In a vacuum robot, dirt passes from the brush housing into a removable bin through a duct 60 mm wide and 17 mm high, and this gasket seals the joint against 2,300 Pa. Taking the middle of the duct's lower edge as datum, the housing's rim, to which the gasket is glued, offers a face of 2 mm at the sides and 5.5 mm above, the brush guard, which snaps off for cleaning, offers one of 3 mm below, the bin's opening runs from the same lower edge to 20 mm up, and the two faces stand 4.3 mm apart with the bin home. The housing, which weighs about 2.5 N, must still rise by 5 mm over carpets and sink back by its own weight while the gasket slides on the bin; 20,000 a year.

The housing has only 2.5 N to sink back with, so friction matters more than strength. Very soft foam does it, because it presses only lightly on the bin; whether the housing always sinks back is to be tested.

The sheet is 6 mm thick and is squeezed to 4.3 mm, by 28 %. That takes up tolerance in the bin's position without pushing hard.

The frame is 6 mm wide all round, 72 × 29 mm outside. The width comes from the motion: when the housing has risen by 5 mm, the lower band still overlaps the bin's edge by 1 mm. A 5 mm band would just lose it. The band seals only where the guard backs it. A guard's face of 3 mm squeezes nothing on the bin's edge once the housing has risen by more than 3 mm, and at 5 mm it ends 2 mm above that edge, so the joint leaks there. The guard's designer is therefore asked to deepen the face downward from 3 to 6 mm, with a thin lip; it then backs the whole band, and at 5 mm the whole 1 mm of overlap is squeezed. The lip also presses another 60 × 3 = 180 mm² of foam on the bin when the housing is down, which adds friction, so the test of sinking back needs the deeper guard. At the sides the band overhangs the narrow rim. Above, it covers the 3 mm by which the bin's opening is higher than the duct.

A flat frame is cut from sheet on a steel-rule die, in one stroke.

The model, in CadQuery:

```python
"""Mouth gasket. X runs across the duct and Y up, with the middle of the duct's lower edge at (0, 27); Z runs through the sheet, from the bin's side at 0 to the housing's at 6."""

import cadquery as cq

MOUTH_HALF = 30
MOUTH_FROM = 27
MOUTH_TO = 44
GASKET = 6


def block(x0, x1, y0, y1, r):
    """A rectangular block through the sheet, with its upright edges rounded to r."""
    return (
        cq.Workplane("XY", origin=((x0 + x1) / 2, (y0 + y1) / 2, 0))
        .rect(x1 - x0, y1 - y0)
        .extrude(GASKET)
        .edges("|Z")
        .fillet(r)
    )


mouth = block(-MOUTH_HALF, MOUTH_HALF, MOUTH_FROM, MOUTH_TO, 1)

result = block(-MOUTH_HALF - 6, MOUTH_HALF + 6, MOUTH_FROM - 6, MOUTH_TO + 6, 4).cut(mouth)
```
